Each of the arm's two big joints is joined at right angles to the next joint or to an arm tube, and this part connects the two. Origin: where their axes cross.

Below, at z = −54.5 mm, is a face with an 84 mm spigot at least 1 mm high, eight M5 threads on a 73 mm circle (30, 60, 120, 150° and opposite) and a 4 mm dowel at 15°. To one side, at y = 4 mm, stands the end of an 88 mm joint with the same spigot, threads and dowel. The other side gets an 88 mm domed cap, held by one M2.5 screw at y = −34, z = −38 and a tab 36.5 mm above the origin.

A bundle of wires runs from the side joint down through the lower face, gripped there in one of the two places by an 18 mm bush. In that place the side joint's brake solenoid and cable guide also stand out of its end, as far as y = −17.5 mm and up to 26 mm from its axis. Either side may put 157 N m through the part. The lower face is screwed on first, all with a straight key. Make it for 400 a year.

The part is a short socket with a thin ring standing on its centre line. It is turned to 94 mm from 6061-T6 bar, which leaves 5 mm round the 84 mm recesses, and then milled.

The ring is 8 mm thick with 5 mm under its screw heads, so M5 x 12 screws enter the joint by 7 mm. The socket's floor is 5 mm for the same screw. Eight screws at about 10 kN hold 8 x 10,000 x 0.15 x 0.0365 = 440 N m by friction, against 157.

On the joint's side the metal is hollowed to 44.4 mm radius, 0.4 mm clear of the joint. The cap's side is cut away at 45° and hollowed behind the ring, which gives a key a straight way to the ring screws. A 6 mm rib is left there for the cap's screw. The floor screws sit in 10 mm pockets, open from above until the joint is fitted.

An 18 mm hole in the floor takes the bush and wires. The ring's 62 mm opening clears the joint's solenoid by 5 mm. An 8 mm radius blends ring and slope.

The model, in CadQuery:

```python
"""Large bracket."""

import math
import cadquery as cq

RING_HALF, RECESS, RIM = 4, 1, 3  # half the ring's seat-to-face width; centring recess; bracket proud of its module
CAP_BLEND, SOCKET_BEVEL = 8, 1  # between a bracket's ring and its slope; round the mouth of its socket
MOUNT_ANGLES = (30, 60, 120, 150, 210, 240, 300, 330)  # clear of the ring, so that a straight driver reaches each
DOWEL_ANGLE = 15
RING_GRIP = 5  # metal under a ring screw's head
LEAD = 0.3  # lead-in chamfer
CAP_TAB = 3

d = 88
socket = 54.5  # from a bracket's centre to its floor
floor = 5  # under a floor screw's head
mount = (5, 36.5)  # thread and radius at both ends
dowel = (4, 8)  # diameter, length
r = d / 2
pilot_r = r - 2  # spigot at both ends
opening_r = mount[1] - mount[0] / 2 - 1.5
tab_r = mount[1]
way_d = 18  # the cable way in a bracket's floor
cap_screw_z = 6 - r
cap_seat_y = 10 - r
CLEAR = 5.5
HEAD = 8.5  # ISO 4762


def polar(r, angle):
    return (r * math.cos(math.radians(angle)), r * math.sin(math.radians(angle)))


def across(y):
    """Workplane parallel to the ring; its normal points from the module into the ring."""
    return cq.Workplane("XZ", origin=(0, y, 0))


def level(z):
    return cq.Workplane("XY", origin=(0, 0, z))


face = RING_HALF + RECESS
outer_r, end = r + RIM, -socket - RECESS
mounts = [polar(mount[1], a) for a in MOUNT_ANGLES]
dowel_at = [polar(mount[1], DOWEL_ANGLE)]

bracket = (
    cq.Workplane("XZ")
    .polyline([
        (0, -socket), (pilot_r, -socket), (pilot_r, end + LEAD), (pilot_r + LEAD, end),
        (outer_r - SOCKET_BEVEL, end), (outer_r, end + SOCKET_BEVEL), (outer_r, outer_r), (0, outer_r),
    ])
    .close()
    .revolve(360, (0, 0, 0), (0, 1, 0))
)

# the ring's crown
crown = (
    cq.Workplane("XZ")
    .rect(2 * d, d, centered=(True, False))
    .extrude(d, both=True)
    .cut(cq.Workplane("XZ").center(0, -0.2).circle(outer_r + 0.1).extrude(d, both=True))
)
bracket = bracket.cut(crown)

# what lies before the ring's face and above the 45 degree slope
cap_side = (
    cq.Workplane("YZ")
    .polyline([(-RING_HALF, -RING_HALF), (-RING_HALF, d), (-d, d), (-d, -d)])
    .close()
    .extrude(d, both=True)
    .edges("|X")
    .edges(cq.selectors.NearestToPointSelector((0, -RING_HALF, -RING_HALF)))
    .fillet(CAP_BLEND)
)
bracket = bracket.cut(cap_side)

# saddle for the module
bracket = bracket.cut(across(face).circle(r + 0.4).extrude(-d))

# its horns slope away
horns = (
    cq.Workplane("YZ")
    .polyline([(face, -1), (d, face - 1 - d), (d, d), (face, d)])
    .close()
    .extrude(d, both=True)
)
bracket = bracket.cut(horns)

# way in to the ring screws, with a rib for the cap's screw
room = (
    across(-RING_HALF)
    .circle(r - 2.2)
    .extrude(d)
    .cut(across(-RING_HALF).center(0, cap_screw_z + 3 - r / 2).rect(6, r).extrude(d))
    .edges("|Y")
    .edges("<Z")
    .fillet(mount[0] + 0.3)
)
bracket = bracket.cut(room)

# the ring's seat and opening
ring = (
    cq.Workplane("XY")
    .polyline([
        (0, face), (pilot_r + LEAD, face), (pilot_r, face - LEAD), (pilot_r, RING_HALF),
        (opening_r - 1.5, RING_HALF), (opening_r - 1.5, -RING_HALF), (0, -RING_HALF),
    ])
    .close()
    .revolve(360, (0, 0, 0), (0, 1, 0))
)
bracket = bracket.cut(ring)

# ring screws
bracket = bracket.cut(across(-RING_HALF).pushPoints(mounts).circle((HEAD + 0.5) / 2).extrude(RING_GRIP - 2 * RING_HALF))
bracket = bracket.cut(across(-RING_HALF).pushPoints(mounts).circle(CLEAR / 2).extrude(-2 * RING_HALF))

# floor screws
seat = floor - socket
bracket = bracket.cut(level(seat).pushPoints(mounts).circle(math.ceil(d / 9) / 2).extrude(-r / 3 - seat))
bracket = bracket.cut(level(-socket).pushPoints(mounts).circle(CLEAR / 2).extrude(floor))

# cable way
bracket = bracket.cut(level(-socket).circle(way_d / 2).extrude(socket - opening_r + 5))

# dowel sockets
dowel_r, dowel_depth = (dowel[0] + 0.1) / 2, dowel[1] / 2 + 0.5
bracket = bracket.cut(across(RING_HALF).pushPoints(dowel_at).circle(dowel_r).extrude(dowel_depth))
bracket = bracket.cut(level(-socket).pushPoints(dowel_at).circle(dowel_r).extrude(dowel_depth))

# hole for the cap's tab
tab_hole_r, tab_depth = (CAP_TAB + 0.2) / 2, CAP_TAB + 0.5
tab_hole = (
    cq.Workplane("XY", origin=(0, -RING_HALF, tab_r))
    .polyline([(0, 0), (tab_hole_r, 0), (tab_hole_r, tab_depth), (0, tab_depth + 0.6 * tab_hole_r)])
    .close()
    .revolve(360, (0, 0, 0), (0, 1, 0))
)
bracket = bracket.cut(tab_hole)

# seat and M2.5 thread for the cap's screw
core_r, core_depth = 2.05 / 2, 6 + 2 * 0.45
cap_screw = (
    cq.Workplane("XY", origin=(0, cap_seat_y, cap_screw_z))
    .polyline([
        (0, -r - cap_seat_y), (4, -r - cap_seat_y), (4, 0), (1.25, 0), (1.25, 6),
        (core_r, 6), (core_r, core_depth), (0, core_depth + 0.6 * core_r),
    ])
    .close()
    .revolve(360, (0, 0, 0), (0, 1, 0))
)
bracket = bracket.cut(cap_screw)

result = bracket
```
